- Closes the magnetic circuit round the coil of a small trip solenoid and locates its core and bobbin.
- Datum: the solenoid's axis as y, starting at the yoke's front face. z is up, all in mm.
- Core: a 3.5 spigot, 1.0 long, at the front.
- Bobbin: 7.2 diameter, passing out at the rear.
- Coil: 13 outside diameter, from y = 1.2 to 14.5. It must not touch the yoke.
- Live copper below: top edges at z = -5.2 in front and -5.5 at the rear.
- Case: a rib above at z = 7.8, side walls at x = ±7.5, and on them pads that reach in to x = ±5.1 beside both legs, at z = 3.5 to 4.7.
- Flux to carry: about 13 µWb at the trip current.
- Dry, -25 to +60 °C.
- Yearly need: 1,000,000.

Soft steel strip bent to a U surrounds the coil on three sides and holds both ends of the solenoid in line. DC01 is pierced, sheared and formed, then nickel plated.

The strip is 10 x 1 mm. At 13 µWb its full section sees 13/10 = 1.3 T, below saturation.

The front leg has a 3.6 mm hole for the core's spigot, and the rear leg a 7.3 mm hole for the bobbin. The larger hole leaves 1.35 mm at each side, where the steel can saturate.

The legs' inner faces stand 13.7 mm apart, which leaves 0.2 mm at each end of the coil. The top clears the coil by 0.2 mm and fits 0.1 mm under the rib. The legs end 0.3 mm above the front copper and 0.8 mm above the rear. Inside bend radii equal the 1 mm thickness.

The part in build123d (millimetres):

```python
"""Yoke.

The origin is the middle of the front leg's lower end: the solenoid's axis lies at z = 4.9, the front face at y = -0.5.
YOKE and AXIS_Z are places in the case, which the program shifts to this origin.
"""

from math import atan2, cos, degrees, radians, sin
from build123d import *

CUT = Mode.SUBTRACT
PLAY = 0.1
AXIS_Z = 37.5
YOKE, YOKE_T, YOKE_W = [(1.5, 32.6), (1.5, 44.7), (16.2, 44.7), (16.2, 32.8)], 1, 10
BOBBIN_D = 7.2
SPIGOT_D = 3.6


def at_angle(radius, angle, about=(0, 0)):
    return about[0] + radius * cos(radians(angle)), about[1] + radius * sin(radians(angle))


def bearing(point, start=(0, 0)):
    return degrees(atan2(point[1] - start[1], point[0] - start[0]))


def strip(path, thickness, width, radius):
    """Bent strip along a centre line, which starts at the origin."""
    with BuildLine(Plane.YZ, mode=Mode.PRIVATE) as centre:
        FilletPolyline([(y - path[0][0], z - path[0][1]) for y, z in path], radius=radius + thickness / 2)
    with BuildSketch(Plane((0, 0, 0), (1, 0, 0), (0, *at_angle(1, bearing(path[1], path[0])))), mode=Mode.PRIVATE) as section:
        Rectangle(width, thickness)
    sweep(section.sketch, centre.wire())


with BuildPart() as yoke:
    strip(YOKE, YOKE_T, YOKE_W, YOKE_T)
    for y, diameter in (0, SPIGOT_D), (YOKE[-1][0] - YOKE[0][0], BOBBIN_D + PLAY):
        with Locations((0, y, AXIS_Z - YOKE[0][1])):
            Cylinder(diameter / 2, YOKE_T, rotation=(90, 0, 0), mode=CUT)

result = yoke.part
```
